Four small toothed pulleys in each robot's wrist drive have a flange on one side only. Please design the piece that closes the other side, so that the belt can't walk off and the pulley can't leave its shaft. We need 1,200 a year.

Take the pulley's open end face as the datum. The pulley is 37 mm across its teeth, and the back of the belt runs at Ø40.3. The belt's edge lies 0.75 mm below the datum. The pulley's bore is 14 mm, and the shaft ends flush with the datum or 0.5 mm below it, with an M5 thread on centre. The button-head screw is 2.75 mm high.

A cover stands 6.3 mm above the datum; leave at least 1 mm of air below it. The piece turns at up to 3,000 rpm in a dry, closed space.

A plain disc does both jobs. At Ø43 it stands about 1.4 mm beyond the back of the belt all round, so a wandering belt runs against a flat face instead of climbing over an edge.

The disc bears on the pulley's end face outside the 14 mm bore. Where the shaft ends 0.5 mm low, the screw therefore clamps the pulley and not the shaft.

Thickness is settled by the cover: 2 mm of disc and 2.75 mm of screw head leave 1.55 mm of air. The 5.5 mm hole lets the M5 screw pass.

It is laser-cut from mild steel S235, since a flat disc with one hole needs no other step to form it. Tumbling takes off the burr that would otherwise cut the belt, and zinc keeps rust out of the belt space.

CAD program (OpenSCAD, mm):

```openscad
// Pulley keeper.

$fn = 96;

eps = 0.01;

CLEAR_M5 = 5.5;
PULLEY_FLANGE_D = 43;
KEEPER_T = 2;

difference() {
    cylinder(d = PULLEY_FLANGE_D, h = KEEPER_T);
    translate([0, 0, -eps])
        cylinder(d = CLEAR_M5, h = KEEPER_T + 2 * eps);
}
```
